Two loose blades of a quadcopter rotor must be held on their hub and still swing freely. Design the upper piece that does this. Datum: rotor axis, z = 0 on the hub face that the blades rest on.

1. Blade eyes at x ±6.8: bore 3.1 mm, height 3.2 mm.
2. The hub has round seats under them, 3 mm across and 0.3 deep, with 1.5 mm screw holes through the rest of its 1.7 mm plate.
3. A column on the hub's axis, 4 mm across, ends at z 4.6.
4. At 6,200 rpm each blade pulls outward with about 9 N.
5. However tight the owner makes the screws, the blades must stay loose.
6. Owners will open it to change blades. The arm lies close under the hub, so they first take the rotor off its shaft.
7. We need 400,000 a year.

If the screws squeezed the blades, the blades could not straighten by themselves. So the cap has its own pins, which pass through the eyes and bottom in the hub's seats. The screws, 1.4 × 5 mm from below, clamp pin against hub. A shoulder at z 3.4 leaves each eye 0.2 mm of free height.

The pins are 2.82 mm at the tip and grow to 2.9 mm with the draft. The screws reach 3.6 mm into their cored holes. If a pin carried the 9 N from the cap alone, 1.7 mm from its shoulder, it would see 9 × 1.7 / 2.3 mm³ = 7 MPa, which ABS bears easily.

The plate is 20.8 × 7.2 × 2.3 mm. Its top is dished by 0.9 mm inside a rim, which saves weight and evens the wall. The piece is moulded in ABS, and pins and plate draw along one axis, without slides.

The part in CadQuery (millimetres):

```python
"""Hub cap. The hub face, z = 0 in the brief, lies at z = 17.9 here."""

import math
import cadquery as cq

DRAFT = 0.7  # degrees
LEAN = math.tan(math.radians(DRAFT))
SMALL_PILOT = 1.1
SMALL_CLEAR = 1.5
PIN_X, PIN_D, PIN_SEAT, PLATE_W = 6.8, 2.9, 0.3, 7.2
HUB_Z = 16.2
HUB_T = 1.7
HUB_GAP = 4.6
CAP_T = 2.3
CAP_RIM, CAP_DISH, CAP_RING_D, CAP_HOLE_D = 0.9, 0.9, 5.6, 3
EYE_H = 3.2
EYE_PLAY = 0.1


def turned(profile):
    """A round body about the z axis from its (radius, z) profile."""
    return cq.Workplane("XZ").polyline(profile).close().revolve(360, (0, 0), (0, 1))


PINS = [(PIN_X, 0), (-PIN_X, 0)]
HUB_TOP = HUB_Z + HUB_T
CAP_Z = HUB_TOP + HUB_GAP

top, shoulder = CAP_Z + CAP_T, HUB_TOP + EYE_H + 2 * EYE_PLAY
tip = HUB_TOP - PIN_SEAT
floor = top - CAP_DISH

piece = (
    cq.Workplane("XY", origin=(0, 0, CAP_Z))
    .slot2D(2 * PIN_X + PLATE_W, PLATE_W)
    .extrude(CAP_T)
    .faces(">Z")
    .chamfer(0.2)
)
dish_w = PLATE_W - 2 * CAP_RIM
dish = cq.Workplane("XY", origin=(0, 0, floor)).slot2D(2 * PIN_X + dish_w, dish_w).extrude(CAP_DISH)
ring = turned([(0, floor), (CAP_RING_D / 2, floor), (CAP_RING_D / 2 - 0.5, top), (0, top)])
hole = turned([
    (0, CAP_Z),
    (CAP_HOLE_D / 2, CAP_Z),
    (CAP_HOLE_D / 2, top - 0.2),
    (CAP_HOLE_D / 2 + 0.2, top),
    (0, top),
])
piece = piece.cut(dish).union(ring).cut(hole)

# the blade pins bottom in the hub, so the screws cannot clamp the blades
pin_r = (PIN_D - 0.08) / 2
post_r = (PIN_D + 1.3) / 2
pin = turned([
    (0, tip),
    (pin_r, tip),
    (pin_r + (shoulder - tip) * LEAN, shoulder),
    (post_r, shoulder),
    (post_r, CAP_Z),
    (0, CAP_Z),
])
screw_hole = turned([
    (0, tip),
    (SMALL_PILOT / 2 + 0.1, tip),
    (SMALL_PILOT / 2, tip + 0.1),
    (SMALL_PILOT / 2, CAP_Z + 0.4),
    (SMALL_CLEAR / 2, CAP_Z + 0.4),
    (SMALL_CLEAR / 2, top),
    (0, top),
])
for at in PINS:
    piece = piece.union(pin.translate((*at, 0))).cut(screw_hole.translate((*at, 0)))

result = piece
```
